In a permanent-magnet holding brake, two steel poles must stay concentric with an even gap between them, because that gap carries the magnets' flux while the coil is on, and any offset makes the magnets pull the poles further aside. This piece keeps the gap: the inner pole's core is 84.0 mm across, and, measured forward from a step on that core, the outer pole's 88.0 mm bore runs from 1.6 to 9.6 mm, where the potted coil begins. The poles are screwed together separately, so no brake torque passes through; the brake runs at about 120 °C, and 2,000 pieces are needed a year.

The gap must stay magnetically open, which rules out magnetic steel. Aluminium 6061-T6 passes the flux just as air does, and a plain ring can be turned on the end of a tube and parted off.

The bore is 84.06 mm and the outside 87.94 mm. That gives 0.03 mm a side at each pole, enough for a film of adhesive, while the poles can shift by only 0.06 mm in a 2 mm gap.

It is 9 mm long. Pushed against the core's step, it reaches through 7.4 mm of the outer pole's bore and stops 0.6 mm short of the coil. The outer edge at the free end has a 0.5 mm chamfer, which leads the outer pole on.

CAD program (CadQuery, mm):

```python
"""Centring ring. z = 0 is the free, chamfered end; the end at z = 9 lies against the core's step."""

import cadquery as cq

LEAD = 0.5  # lead-in chamfer
BOND = 0.06  # the play of a bonded seat
POLE_CORE_D = 84
POLE_BASE_T = 8
POLE_BASE_BORE = 88  # the gap to the core, kept even by an aluminium ring, takes the magnets' flux while the coil is on

CENTRING_L = POLE_BASE_T + 1

result = (
    cq.Workplane("XY")
    .circle((POLE_BASE_BORE - BOND) / 2)
    .extrude(CENTRING_L)
    .faces("<Z")
    .edges()
    .chamfer(LEAD)
    .faces(">Z")
    .workplane()
    .hole(POLE_CORE_D + BOND)
)
```
